- Stops air leaking round the front of a fan drawer, between a cabinet's clean air and dusty room air.
- It works between the drawer's flat front plate and the mouth of a sheet-steel hood. With the drawer screwed home the gap is 4 mm.
- The mouth, from its centre line and the deck under it: side walls 1 mm thick, 124.4 mm apart over their outsides; a top lip from 27.5 to 34.7 mm high.
- The drawer's floor, 119 mm wide and centred, runs in through the mouth at deck level. The fan on it reaches 26 mm high.
- The front plate reaches 37.7 mm high and, from 3 mm above the deck, is wider than the mouth.
- The drawer is opened every few years and the seal must close again. Air at up to about 40 °C.
- Needed: 3,000 a year.

Thin steel edges press into this seal, so it must be soft, and wide enough to catch them despite some misalignment. Closed-cell foam, 6 mm thick, is squeezed to 4 mm: 33%, firm enough to seal without bowing the front plate.

The shape is an inverted U, because the drawer's floor passes through at the bottom. The legs are 5.7 mm wide and set so that each 1 mm wall lands with 3 mm of foam outside it and 1.7 mm inside. The top bar runs from 29.5 to 37.7 mm high. It covers most of the lip, reaches 3 mm above it and clears the fan by 3.5 mm.

The legs are cut 1 mm longer than the height down to the deck, so that their ends press on it; legs cut to that height would only touch the deck and could leak. They also need the front plate behind them. The drawer's designer is asked to bring the plate's wide part down from 3 mm to 0.5 mm above the deck, with relief cuts 1 mm wide beside the floor's bend. Without that, the wall pushes the lowest 3 mm of each leg forward instead of squeezing it, and both lower corners can leak.

When the drawer goes in, its front is held just over 1 mm high until it is home, and only then lowered; otherwise the deck's edge would catch the ends of the legs. The fan has 1.5 mm of room under the lip for this.

It is die-cut in one piece from adhesive sheet, so there are no corner joints to leak. The narrowest web of 5.7 mm cuts cleanly. Stuck to the drawer, it comes out with it and can be inspected or replaced there.

The part in CadQuery (millimetres):

```python
"""Drawer seal, drawn flat: the mouth's centre line is at x = 61.8, the deck's top at y = 181, and the face at z = 6 sticks to the drawer."""

from math import radians, tan
import cadquery as cq

SHEET = 1
FOAM = 6
FOOT_PRESS = 1  # the legs are longer by this, so that their ends press on the deck
DUCT_LEFT = 1
DUCT_Y = -60
DUCT_FOOT = 243
DECK_Z = 180
BOX_Y = -139
HOOD_LEFT = DUCT_LEFT - SHEET - 0.4
HOOD_RIGHT = 124
HOOD_Y = BOX_Y + 4
HOOD_SLOPE = 20
HOOD_KNEE, MOUTH_TOP = DUCT_FOOT - (DUCT_Y - HOOD_Y) * tan(radians(HOOD_SLOPE)), DECK_Z + 28.5
INNER_FAN = (119, 25, 105, 116)
FAN_SEAT = cq.Vector((HOOD_LEFT + HOOD_RIGHT) / 2, -68, DECK_Z + 2 * SHEET)


def span(u0, u1, v0, v1):
    return [(u0, v0), (u1, v0), (u1, v1), (u0, v1)]


DRAWER_X = (FAN_SEAT.x - INNER_FAN[0] / 2, FAN_SEAT.x + INNER_FAN[0] / 2)

opening = (
    cq.Workplane("XY")
    .polyline(span(*DRAWER_X, DECK_Z - FOOT_PRESS, MOUTH_TOP + 2))
    .close()
    .extrude(FOAM)
)

result = (
    cq.Workplane("XY")
    .polyline(span(HOOD_LEFT - 3, HOOD_RIGHT + 3, DECK_Z + SHEET - FOOT_PRESS, HOOD_KNEE + 3))
    .close()
    .extrude(FOAM)
    .cut(opening)
)
```
